On the tail of a water-monitoring drone a satellite receiver with a compass sits in a shallow tray, and it needs a cover that keeps rain out and lets the signal in from above. Measure from the middle of the tray's rim. The tray is 90 x 42 mm with fully round ends, and its floor lies 3.5 mm below the rim. A lip inside it, 86.2 x 38.2 mm outside, rises 1.5 mm above the rim and carries sealant. The receiver is 26 x 26 mm, stands 12 mm high on the floor and is centred 20 mm aft. Two M3 screws come up through the 1.5 mm floor, 1 mm aft of the middle and 12.4 mm to each side, with 4.5 mm of thread above it. The cover comes off for service. 80 a year are needed.

The signal rules out metal and carbon, and 80 a year won't pay for a mould, so this is sintered in PA12 and painted. The outline repeats the tray's 90 x 42 mm. The dome stands 14 mm above the rim with a 13.5 mm radius round its top edge, so water runs off. With a 1.5 mm wall the hollow is 12.5 mm high; the receiver reaches 8.5 mm above the rim, which leaves 4 mm over its middle and less at its corners. The hollow is 87 x 39 mm and drops over the lip with 0.4 mm all round for the sealant. Two 8 mm bosses run from the roof down past the rim to the tray's floor, so the screws clamp solid material and don't bend the floor. Each has a 4 mm hole, 6 mm deep, for a 4 mm long heat-set M3 insert, with room for the screw's tip above it.

CAD program (build123d, mm):

```python
"""Tail cap. The middle of the tray's rim is at (180, 0, 85); x points aft, z up."""

import math
from build123d import *

MAST_WALL = 1.5
DOME_X, DOME_Z, DOME_L, DOME_W, DOME_H, TRAY_H = 180, 85, 90, 42, 14, 5
TRAY_Z = DOME_Z - TRAY_H + MAST_WALL
CAP_SCREWS, CAP_BOSS_D, INSERT_D, INSERT_L = [(181, -12.4), (181, 12.4)], 8, 4, 4
STANDING = (Align.CENTER, Align.CENTER, Align.MIN)


def dome_half(height, inset):
    """The tail housing's cap (height up) or tray (height down) as a solid."""
    with BuildPart() as half:
        with BuildSketch(Plane.XY.offset(DOME_Z)):
            with Locations((DOME_X, 0)):
                SlotOverall(DOME_L - 2 * inset, DOME_W - 2 * inset)
        extrude(amount=height - math.copysign(inset, height))
        fillet(half.edges().group_by(Axis.Z)[-1 if height > 0 else 0], abs(height) - inset - 0.5)
    return half.part


with BuildPart() as cap:
    add(dome_half(DOME_H, 0))
    with BuildSketch(Plane.XY.offset(TRAY_Z)):
        with Locations(*CAP_SCREWS):
            Circle(CAP_BOSS_D / 2)
    bosses = extrude(amount=DOME_H + TRAY_H, mode=Mode.PRIVATE)
    add(dome_half(DOME_H, MAST_WALL) - bosses, mode=Mode.SUBTRACT)
    extrude(bosses.faces().group_by(Axis.Z)[0], amount=TRAY_H, dir=(0, 0, 1))
    with Locations(*[(x, y, TRAY_Z) for x, y in CAP_SCREWS]):
        Cylinder(INSERT_D / 2, INSERT_L + 2, align=STANDING, mode=Mode.SUBTRACT)

result = cap.part
```
